Three single-core 12 kV cables rise through the floor of each switchgear panel. They need a bracket to which they can be strapped, about 130 mm above the floor, so that their joints higher up carry neither weight nor short-circuit force.

Take x from the panel's middle and y forward from the compartment's rear wall, on which the bracket is mounted.

- Cables: 28 to 40 mm thick, at x -120, 0 and 120, y 120. Each carries 630 A, 50 Hz.
- Weight: 50 N a cable.
- Short circuit: 50 kA peak pushes neighbours apart with 2×10⁻⁷ × 50,000² / 0.12 = 4.2 kN/m. The bracket holds about 0.2 m of each cable, so reckon with 830 N sideways.
- Room: a partition at x -174; a current transformer from 242 mm above the floor.

The room is indoors and sometimes damp. Six panels a row have one, 900 a year.

The cables must be held against their weight and against each other. One 310 mm wide angle carries all three, so the short-circuit forces between them largely cancel within the piece. It is cut and folded from 3 mm galvanised steel and welded to the rear wall by a leg that points down.

The seats are half-rounds of 42 mm, open at the front edge. Closed steel rings would each surround one phase and heat up at 630 A. Open seats also let the cables be laid in from the front. A 20 × 5 mm slot behind each seat takes the strap.

The weight bends the shelf at its root with 150 × 117 / (310 × 3² / 6) = 38 MPa. Sideways, the outer horn is the weak place: 12 mm from its tip it is 18 mm wide, which gives 830 × 12 / (3 × 18² / 6) = 61 MPa.

CAD program (CadQuery, mm):

```python
"""Cable bracket. Three seats with slots for the cable straps; its back in y = 0, its front toward -y, the middle of the shelf's thickness in z = 0.
CABLE_Y and TANK_Y are counted backward from the panel's front; the rear wall stands at TANK_Y[0]."""

import cadquery as cq

BRACKET_T = 3
CABLE_Y = 140
TANK_Y = (260, 910)
BUSHING_U = (120, 0, -120)

reach = TANK_Y[0] - CABLE_Y
top = BRACKET_T / 2
bend_z = top - 2 * BRACKET_T  # the bend has the inside radius BRACKET_T

bracket = (
    cq.Workplane("YZ")
    .moveTo(-BRACKET_T, -40)
    .lineTo(0, -40)
    .lineTo(0, bend_z)
    .tangentArcPoint((-2 * BRACKET_T, top), relative=False)
    .lineTo(-reach, top)
    .lineTo(-reach, -top)
    .lineTo(-2 * BRACKET_T, -top)
    .tangentArcPoint((-BRACKET_T, bend_z), relative=False)
    .close()
    .extrude(155, both=True)
)

seats = (
    cq.Workplane("XY")
    .pushPoints([(u, -reach) for u in BUSHING_U])
    .circle(42 / 2)
    .extrude(2, both=True)
)
slots = (
    cq.Workplane("XY")
    .pushPoints([(u, 32 - reach) for u in BUSHING_U])
    .box(20, 5, 4)
    .edges("|Z")
    .fillet(2)
)

result = bracket.cut(seats).cut(slots)
```
